A chiller's coolant outlet is a brass manifold of about 2 kg, hung on a rear panel of only 1.2 mm steel. This part stiffens the panel there and lies between the two. The datum is the outlet's axis at the panel's inner face; dimensions are in mm.

- Manifold: 32 wide, from 19 above the datum to 51 below, and 118 long. It is wrapped in 8 mm of foam at the sides.
- Four M4 screws pass from behind, at ±11.5 across, 18.5 and 45.5 below.
- The outlet's fitting, a 27 mm hexagon, passes through at the datum. A 20 mm adjusting screw passes through 32 below.
- A hand on a spanner loads the fitting with 150 N downwards, 22.5 behind the manifold's rear face.
- Room: 75 above, 215 below, 29 towards the evaporator, 45 on the other side.
- The foam gets cold and may be damp.
- 3,000 are needed each year.

The spanner puts 150 N × 22.5 mm = 3.4 N·m on a panel that is weak in just that direction, out of its plane. A flat doubler would help little: 56 mm of 2 mm sheet has a second moment of 56 × 2³ / 12 = 37 mm⁴. With both edges turned forward to 18 mm it has about 4,700 mm⁴. So the part is a channel, cut by laser from 2 mm DC01 steel and bent twice.

Its width follows from the manifold: 32 mm of brass and 16 mm of foam lie on the flat web, and two 2 mm bend radii and two walls make 56 mm.

It is 250 mm long, from 65 mm above the outlet to 185 mm below, so the load spreads over a tall strip of panel.

The 32 mm hole clears the hexagon's corners by 0.4 mm, and the 24 mm hole clears the adjusting screw by 2 mm. The channel is spot-welded to the panel, and both are powder-coated together against the damp.

The model, in OpenSCAD:

```openscad
// Manifold channel, placed as in the cabinet: x runs from the front to the rear, y from the middle, z up from the bench.
// The brief's datum is at [REAR_IN, 135, 385]; MANIFOLD lies 2 mm in front of it, on the channel's front face.

$fn = 96;
eps = 0.01;

L = 655;
T = 1.2;   // panel sheet
TB = 2;    // the channel's sheet
R = 2;     // inside bend radius
REAR_IN = L - T;
MANIFOLD = [REAR_IN - TB, 135, 385];
BAR = 32;
VALVE_V = -32;
LAG = 8;
FLANGE = 18;
SPAN = [200, 450];

// in the rear panel and its channel: diameter, places across and up from MANIFOLD
MANIFOLD_SCREWS = [for (s = [-1, 1], v = [VALVE_V + 13.5, VALVE_V - 13.5]) [11.5 * s, v]];
MANIFOLD_HOLES = [[4.8, MANIFOLD_SCREWS], [32, [[0, 0]]], [24, [[0, VALVE_V]]]];

width = BAR + 2 * (LAG + R + TB);
y0 = MANIFOLD[1] - width / 2;

// Rectangle through the bend centres, running past the open side
module bend_core() {
    translate([REAR_IN - FLANGE - R, y0 + R + TB])
        square([FLANGE - TB, width - 2 * (R + TB)]);
}

// A bent strip, open towards -x
module channel_profile() {
    difference() {
        offset(r = R + TB) bend_core();
        offset(r = R) bend_core();
        translate([REAR_IN - 2 * FLANGE, y0 - 1])
            square([FLANGE, width + 2]);
    }
}

module holes(d, depth, places) {
    for (p = places)
        translate(MANIFOLD + [-eps, p[0], p[1]])
            rotate([0, 90, 0])
                cylinder(d = d, h = depth + 2 * eps);
}

difference() {
    translate([0, 0, SPAN[0]])
        linear_extrude(height = SPAN[1] - SPAN[0])
            channel_profile();
    for (h = MANIFOLD_HOLES)
        holes(h[0], TB, h[1]);
}
```
